Job: to join a frameless motor's rotor and an encoder's ring to the input shaft of a robot's reducer. Datum: z along the axis.

- Reducer shaft: end face at z 68.5, Ø42 h7 outside, bore 29, six M3 threads 4.5 deep on Ø35.5. The reducer's body ends at z 62.5.
- Rotor: bore 51, from z 75.5 to 92.5.
- Encoder ring: bore 50, from z 103 to 110; a fixed cover begins at z 111.
- A Ø28 tube, which doesn't spin along, passes through the middle.
- Fixed round it: motor winding, bore 65.6 from z 72; encoder housing, bore 57 from z 103.
- Torque 2.8 N m at peak, speed 6,000 rpm.
- Inertia counts up to 6,400-fold at the arm, so it should be low.
- Both rings must run true to the shaft.
- Yearly need: 3,000.

Inertia is multiplied by the square of an 80:1 ratio, so the hub is aluminium and hollow. It is turned from 6061-T6 tube, with walls of about 4 mm under the rotor and 3.5 mm under the encoder ring.

A register 3.5 mm deep fits over the shaft's 42 mm end and centres the hub. It is bored true to the finished seats of rotor and ring, because any error there becomes air-gap and encoder error.

The 4 mm web takes the six M3 screws. At 2.8 N m each carries 2.8 / (6 × 0.01775) = 26 N, so friction has ample reserve. The 43 mm hollow lets screw heads and key down to the web from the encoder's end.

Rotor and ring are bonded, with 0.05 mm of play for the compound. A 56 mm flange stops the rotor at z 75.5, and a step stops the ring at z 103. The web's bore of 29.5 mm leaves 0.75 mm round the tube.

CAD program (CadQuery, mm):

```python
"""Rotor hub. Screwed to the reducer's input shaft, whose bearings carry it, with the rotor and the encoder's ring bonded on."""

import cadquery as cq

CLEAR = {3: 3.4, 4: 4.5, 5: 5.5, 6: 6.6, 8: 9}
HEAD = {3: 5.5, 4: 7, 5: 8.5, 6: 10, 8: 13}
GLUE = 0.05
LEAD_IN = 0.5
HUB_T = 13
OUTPUT_Z = HUB_T + 1
INPUT_BORE = 29
INPUT_L = 55.5
INPUT_END_D = 42
INPUT_PCD = 35.5
INPUT_END = OUTPUT_Z - 1 + INPUT_L
ROTOR_BORE = 51
ROTOR_SEAT = 75.5
ROTOR_HUB_WEB = 4
ENCODER_T = 7
ENCODER_SEAT = 103
ENCODER_RING_BORE = 50


def rotor_hub_profile():
    low, web, top = INPUT_END - 3.5, INPUT_END + ROTOR_HUB_WEB, ENCODER_SEAT + ENCODER_T
    flange, rotor, ring, hollow, bore = ROTOR_BORE / 2 + 2.5, (ROTOR_BORE - GLUE) / 2, (ENCODER_RING_BORE - GLUE) / 2, (INPUT_PCD + HEAD[3]) / 2 + 1, INPUT_BORE / 2 + 0.25
    return [(INPUT_END_D / 2, low), (flange, low), (flange, ROTOR_SEAT), (rotor, ROTOR_SEAT), (rotor, ENCODER_SEAT), (ring, ENCODER_SEAT), (ring, top),
            (hollow, top), (hollow, web), (bore, web), (bore, INPUT_END), (INPUT_END_D / 2, INPUT_END)]


hub = (
    cq.Workplane("XZ")
    .polyline(rotor_hub_profile())
    .close()
    .revolve(360, (0, 0), (0, 1))
    .faces("<Z or >Z")
    .edges()
    .chamfer(LEAD_IN)
)

hub = (
    hub.copyWorkplane(cq.Workplane("XY", origin=(0, 0, INPUT_END + ROTOR_HUB_WEB)))
    .polarArray(INPUT_PCD / 2, 0, 360, 6)
    .hole(CLEAR[3], ROTOR_HUB_WEB)
)

result = hub
```
